This cover closes the rear of a humanoid's torso. Heights are from the floor, x from the middle, depth from the seam with the chest cover, which it meets with a 0.5 mm gap. Shoulder caps border it along a curve from x 134 at height 1,100 through 125.5 at 1,019 to 146 at 940. The neck's collar dips to 1,103 in the middle. Below, it hangs round a fixed sleeve 175 × 140 mm whose top is at 800. Arm controllers inside reach 77 mm back between heights 970 and 1,062. Four posts behind the skin, bonded to its inside and so all that holds it, at x ±72, heights 971 and 1,066, take M3 screws with 5.5 mm heads, driven from behind. It may stand out 115 mm. It comes off for service and must look smooth; 100 a year.

One large, smooth, thin shell at 100 a year suits thermoforming: a single-sided mould, white ABS, then trimming. An injection mould for this size would not pay.

The wall is 3 mm. The draw is about 103 mm deep, so the sheet must start thicker to leave that at the deepest part. The section is widest at the seam and narrows toward the back, so the shell lifts off its mould with no undercut. Only right at the seam are the sides parallel.

The outline is trimmed after forming, to follow caps, collar and a hem that curves down to 798.5 mm in the middle. The only other features are four 8.5 mm holes. They pass the 5.5 mm screw heads with 1.5 mm to spare all round, so scatter in trimming doesn't matter, and the screws bear on the posts and not on the soft skin.

The part in build123d (millimetres):

```python
"""Back."""

import math
from functools import cache
from build123d import *

TORSO = [(760, 85, -86, 86, 3.1), (795, 96, -87, 87, 3.1), (835, 109, -91, 91, 3), (885, 127, -97, 97, 2.8), (940, 147, -102, 102, 2.5), (990, 149, -103.4, 103.4, 2.35),
         (1040, 149, -102, 102, 2.35), (1072, 148, -93, 93, 2.35), (1090, 135, -79, 79, 2.3), (1103, 112, -65, 65, 2.2), (1116, 85, -54, 54, 2.1), (1126, 54, -45, 45, 2),
         (1135, 40, -39, 39, 2), (1148, 37.5, -37.5, 37.5, 2), (1165, 37, -37, 37, 2), (1186, 37, -37, 37, 2)]
COVER_T, SEAM = 3, 0.5
HEM, COLLAR = ((103, 818), 798.5), ((57, 1127), (28, 1107), 1103)  # at the side, and in the middle
CAP_EDGE = [(134, 1100), (127, 1072), (125.5, 1019), (128, 972), (146, 940)]
GRILLE_PITCH, GRILLE_D, SPEAKER_Z, MICROPHONE_Z = 3.5, 2.4, 1001, 1049
COVER_POSTS, COVER_HOLE = [(x, z) for x in (72, -72) for z in (971, 1066)], 8.5


def sin(a):
    return math.sin(math.radians(a))


def cos(a):
    return math.cos(math.radians(a))


UP = (0, 0, 1)
FRONT = (0, -1, 0)
BACK = (0, 1, 0)
CUT, KEEP = Mode.SUBTRACT, Mode.INTERSECT


def spot(point, way=UP):
    """A place on a face; way points out of the material."""
    return Location(Plane(point, z_dir=way))


def half_section(points, edge=0.3):
    """The half section (radius, z) of a round piece, with a lead-in chamfer on each outside corner."""
    points = [p for k, p in enumerate(points) if p != points[k - 1]]
    turn, out = sum(a[0] * b[1] - a[1] * b[0] for a, b in zip(points, points[1:] + points[:1])), []
    for k, p in enumerate(points):
        a, b = Vector(p) - Vector(points[k - 1]), Vector(points[(k + 1) % len(points)]) - Vector(p)
        sharp = p[0] > 0 and a.cross(b).Z * turn > 0 and abs(a.dot(b)) < 1e-6 and min(a.length, b.length) >= 2.9 * edge > 0
        out += [Vector(p) - a.normalized() * edge, Vector(p) + b.normalized() * edge] if sharp else [Vector(p)]
    return Face(Wire.make_polygon([(v.X, 0, v.Y) for v in out]))


def round_body(points, edge=0):
    return Solid.revolve(half_section(points, edge), 360, Axis.Z)


def tube(bore, outside, z0, z1):
    return [(bore / 2, z0), (outside / 2, z0), (outside / 2, z1), (bore / 2, z1)]


def block(x0, x1, y0, y1, z0, z1):
    return Solid.make_box(abs(x1 - x0), abs(y1 - y0), abs(z1 - z0), Plane((min(x0, x1), min(y0, y1), min(z0, z1))))


def sink(places, points):
    tool = round_body(points)
    add([at * tool for at in places], clean=False, mode=CUT)


def drilled(places, d, depth, above=0.0):
    sink(places, tube(0, d, -depth, above))


def blend(rows, count):
    """So many rows on the smooth curve that the given ones steer."""
    beyond = lambda a, b: [2 * p - q for p, q in zip(a, b)]
    steer, out = [beyond(*rows[:2]), *rows, beyond(*rows[:-3:-1])], []
    for i in range(count):
        u = i * (len(rows) - 1) / (count - 1)
        k = min(int(u), len(rows) - 2)
        t = u - k
        share = ((1 - t) ** 3, 3 * t**3 - 6 * t * t + 4, -3 * t**3 + 3 * t * t + 3 * t + 1, t**3)
        out.append([sum(w * row[n] for w, row in zip(share, steer[k : k + 4])) / 6 for n in range(len(rows[0]))])
    return out


def oval(a, b, half, fullness, count=48):
    """A section from a to b in the middle plane, half wide to each side; fullness 2 is an ellipse."""
    a, b, out = Vector(0, *a), Vector(0, *b), []
    for k in range(count):
        c, s = cos(360 * k / count), sin(360 * k / count) * (k != count // 2)
        r = (abs(c) ** fullness + abs(s) ** fullness) ** (-1 / fullness)
        out.append((a + b) / 2 + (b - a) / 2 * (r * c) + Vector(half * r * s, 0, 0))
    return out


def inset(rings, wall, closed=False):
    """The same sections, one wall further in."""
    out = []
    for i, ring in enumerate(rings):
        middle, end = sum(ring, Vector()) / len(ring), i in (0, len(rings) - 1)
        if end and closed:
            out.append([p + Vector(0, 0, -wall if i else wall) for p in ring])
            continue
        ways = [p - middle if end else (ring[(k + 1) % len(ring)] - ring[k - 1]).cross(rings[i + 1][k] - rings[i - 1][k]) for k, p in enumerate(ring)]
        sign = math.copysign(wall, sum(w.dot(p - middle) for w, p in zip(ways, ring)))
        out.append([p - w.normalized() * sign for p, w in zip(ring, ways)])
    return out


def lofted(rings):
    """A smooth solid through sections that are symmetric about the middle plane."""
    last = len(rings[0]) // 2
    side = Face.make_surface_from_array_of_points([[p if 0 < k < last else Vector(0, p.Y, p.Z) for k, p in enumerate(ring[: last + 1])] for ring in rings], tol=0.03, min_deg=3)
    ends = [Face(Wire([e, e.mirror(Plane.YZ)])) for e in side.edges() if abs((e @ 0.5).X) > 0.01]
    return Solid(Shell([side, side.mirror(Plane.YZ), *ends])).fix()


def level_rings(rows, count):
    return [oval((front, z), (back, z), half, fullness, 64) for z, half, front, back, fullness in blend(rows, count)]


@cache
def torso(wall):
    rings = level_rings(TORSO, 61)
    return lofted(inset(rings, wall) if wall else rings)


@cache
def torso_wall():
    return torso(0).cut(torso(COVER_T).fuse(block(-60, 60, -60, 60, 700, 770), round_body(tube(0, 60, 1180, 1200))))


def cap_edge(s, shift=0.0):
    return Edge.make_spline([(s * (x + shift), z) for x, z in CAP_EDGE])


def collar_edge(shift=0.0):
    (x0, z0), (x1, z1), dip = COLLAR
    return Edge.make_spline([(x, z + shift) for x, z in ((-x0 - 9, z0 + 6.5), (-x0, z0), (-x1, z1), (0, dip), (x1, z1), (x0, z0), (x0 + 9, z0 + 6.5))])


def closed(*items):
    """The face inside edges and corners that follow each other, seen from the front."""
    edges, ends = [], [(i @ 0, i @ 1) if isinstance(i, Edge) else (Vector(i), Vector(i)) for i in items]
    for k, item in enumerate(items):
        edges += [item] * isinstance(item, Edge) + [Edge.make_line(ends[k][1], ends[(k + 1) % len(items)][0])]
    return Plane.XZ * Face(Wire(edges))


@cache
def chest_trim():
    """The trim line of chest and back, seen from the front."""
    (x, z), middle = HEM
    hem = Edge.make_three_point_arc((x + 12, z + 4.9), (0, middle), (-x - 12, z + 4.9))
    return closed(collar_edge(), (CAP_EDGE[0][0], 1134), cap_edge(1), (160, 925), hem, (-160, 925), Edge.make_spline([(-x, z) for x, z in CAP_EDGE[::-1]]), (-CAP_EDGE[0][0], 1134))


def grille():
    speaker = [(i, k, SPEAKER_Z) for i in range(-9, 10) for k in range(-5, 6) if abs(i) < 9 or abs(k) < 5]
    strips = [(s * (i + shift), k, MICROPHONE_Z) for s in (1, -1) for first, count, shift in ((0, 9, 0.5), (11, 6, 0.4)) for i in range(first, first + count) for k in (-1, 0, 1)]
    return [(i * GRILLE_PITCH, z + k * GRILLE_PITCH) for i, k, z in speaker + strips]


def torso_shell(side):
    with BuildPart() as shell:
        add(torso_wall())
        add(Solid.extrude(chest_trim().moved(Pos(0, side * SEAM / 2, 0)), (0, side * 120, 0)), mode=KEEP)
        if side < 0:
            drilled([spot((x, -110, z), FRONT) for x, z in grille()], GRILLE_D, 30)
        else:
            drilled([spot((x, 110, z), BACK) for x, z in COVER_POSTS], COVER_HOLE, 50)
    return shell.part


@cache
def make_back(): return torso_shell(1)


result = make_back()
```
